An incubator drum has a flat floor and a flat roof of 1.9 mm steel sheet, and a dish carousel turns between them. Each sheet needs a stiffener outside, and the lower one also carries the drum. One design is to serve both places.

1. Both sheets are half circles of 311 mm radius about the carousel's axis, continued by straight sides 622 mm apart.
2. The drum's floor is 28.1 mm above the deck it stands over. The deck is 1.9 mm sheet on two rails, which run parallel to the drum's straight sides, 260 mm on either side of the axis.
3. The full carousel presses on the floor at the axis with 275 N. Drum and contents weigh about 510 N.
4. Gas at up to 500 Pa lifts the roof with 170 N.
5. A bearing 56 mm across stands on the roof at the axis and must stay free.
6. Insulation pads begin 61 mm from the axis, on both sides of the stiffener.
7. A cover lies 61 mm above the roof.

The quantity is 200 a year, two per machine.

Left alone, the drum's floor would sag under the carousel: even with its edge held, 275 x 305²/(16π x 121,000) = 4.2 mm by the formula for small sags, and still 2.4 to 2.9 mm once the sheet's own stretching is counted. So a U-shaped channel is welded across it, web against the sheet. Its two legs are 28.1 mm high, which is exactly the gap to the deck. The deck is thin sheet too, so the channel carries the load as a beam to the two rails. With all 510 N at the middle, and the section at its hole taken throughout (14,000 mm⁴), it bends 510 x 520³/(48 x 193,000 x 14,000) = 0.55 mm, at 90 MPa, which is under half the yield strength of 304. On the roof the same piece stands legs up, as a rib against the gas pressure, well under the cover.

The channel is 610 mm long. At its corners the sheet's edge is 307 mm from the middle, so 2 mm are left there for the weld. A width of 100 mm stays 11 mm clear of the insulation.

A 62 mm hole in the web clears the roof bearing by 3 mm all round and leaves 19 mm of web on each side. The lower piece has the hole too, so one blank serves both.

Each is laser-cut from 1.9 mm stainless 304, bent twice and passivated after welding.

The model, in CadQuery:

```python
"""Drum channel."""

import cadquery as cq

SHELL_T = 1.9
FLOOR = 60
DRUM_Z = 90
CUP_D = 56

height = DRUM_Z - SHELL_T - FLOOR

inside = (
    cq.Workplane("XY", origin=(0, 0, SHELL_T))
    .box(100 - 2 * SHELL_T, 610, height - SHELL_T, centered=(True, True, False))
    .edges("|Y and <Z")
    .fillet(SHELL_T)
)

channel = (
    cq.Workplane("XY")
    .box(100, 610, height, centered=(True, True, False))
    .edges("|Y and <Z")
    .fillet(2 * SHELL_T)
    .cut(inside)
    .faces("<Z")
    .workplane(origin=(0, 0, 0))
    .hole(CUP_D + 6)
)

result = channel
```
